Each forearm of our packing robot is a pair of straight rods, with a pivot eye at each end. This job is the rod between two eyes; 48 a year.

The pivots are 950 mm apart. Each eye has a round socket of 32.2 mm bore, whose floor is 40 mm from the pivot and whose mouth is at 95 mm. The joint is bonded, and a 6 mm pin across the socket, 70 mm from the pivot, secures it.

At the worst moment a pair pushes or pulls with 7 kN, shared equally. The rods swing over filled bottles in a room with splashes, so nothing may flake off them. Hose clips are clamped round one of them.

With 3.5 kN in each rod, the question is buckling and weight rather than plain strength. Drawn 304 tube of 32 x 2.5 mm fits the socket with 0.2 mm left for adhesive, and it needs no paint that could chip over the bottles.

Taken as pinned over 950 mm, it buckles at about 54 kN. The weakest section is at the cross pin, where two 6 mm holes leave 202 mm²: 3,500 / 202 = 17 MPa.

The length is 950 - 2 x 40 = 870 mm, so the tube touches both socket floors and sets the distance between pivots by itself. That leaves 55 mm of bond at each end, loaded at only 0.6 MPa. The pin holes go through both walls, 30 mm from each end. They are drilled undersize, and reamed to size together with the eye once the bond has set, so that each pin meets one straight hole.

The part in CadQuery (millimetres):

```python
"""Forearm tube, along z. Its end at z = 0 rests on a socket floor, 40 mm from that eye's pivot."""

import cadquery as cq

FOREARM = 950
EYE_SOCKET = 40
FOREARM_TUBE, EYE_PIN_AT = (32, 2.5), 70

(d, wall), length = FOREARM_TUBE, FOREARM - 2 * EYE_SOCKET
rod = cq.Workplane("XY").circle(d / 2).circle(d / 2 - wall).extrude(length)
pins = (
    cq.Workplane("YZ")
    .pushPoints([(0, z) for z in (EYE_PIN_AT - EYE_SOCKET, length - EYE_PIN_AT + EYE_SOCKET)])
    .circle(6 / 2)  # size after reaming with the eye; drilled undersize before bonding
    .extrude(d, both=True)
)

result = rod.cut(pins)
```
